A small diving robot floats too high and too evenly: it needs slightly more than 0.5 kg placed as low and as far forward in its hull as will go.

The hull is a tube of 108 mm bore, and the weight must not touch it. Battery straps pass overhead, 27 mm below the tube's axis.

At the front the weight bears on a flat disc with two 4.5 mm holes, 10 mm to each side of the middle and 35.5 mm below the axis. From its rear end two M4 spacers on the same centres run aft to another disc; they will be ordered to suit your length, which may be up to 80 mm.

A compass sits about 10 mm above the axis, near the front disc, and must not be disturbed. The space is dry but may see a leak. Two a year.

Low and forward means a short, dense block that fills the bottom of the bore. Stainless 304 is heavy, hardly magnetic and safe if water gets in.

A rectangular bar of this width would strike the tube with its lower corners. I mitre both sides at 45°, so the section is 81 mm wide at the top, 41 mm at the bottom and 20 mm high. Its top lies 28 mm below the axis, 1 mm under the straps. The lower corners are then 52.2 mm from the axis, 1.8 mm short of the bore.

The section is 1,220 mm², so 55 mm of length gives 67 cm³, or 0.53 kg.

It is sawn from flat bar, since a few straight cuts make the whole shape. Both ends are tapped M4, 10 mm deep, at the given centres.

CAD program (CadQuery, mm):

```python
"""Ballast. Its screws lie on z = 0."""

import math
import cadquery as cq

BALLAST_Z, BALLAST_SCREW_Y, BALLAST_THREAD, BALLAST_DRILL = -35.5, 10, 10, 13
BALLAST_W, BALLAST_H, BALLAST_TOP, BALLAST_MITRE = 81, 20, -28, 45   # its sides are mitred, to lie deep in the bore
BALLAST_L = 55


def both(half):
    return (-half, half)


top = BALLAST_TOP - BALLAST_Z
bottom = top - BALLAST_H
bottom_w = BALLAST_W - 2 * BALLAST_H * math.tan(math.radians(BALLAST_MITRE))

bar = (
    cq.Workplane("YZ")
    .polyline([
        (-BALLAST_W / 2, top),
        (-bottom_w / 2, bottom),
        (bottom_w / 2, bottom),
        (BALLAST_W / 2, top),
    ])
    .close()
    .extrude(BALLAST_L / 2, both=True)
)

screws = [(y, 0) for y in both(BALLAST_SCREW_Y)]
for end in ("<X", ">X"):
    for d, depth in ((4, BALLAST_THREAD), (3.3, BALLAST_DRILL)):
        bar = (
            bar.faces(end)
            .workplane(origin=(0, 0, 0))
            .pushPoints(screws)
            .hole(d, depth)
        )

result = bar
```
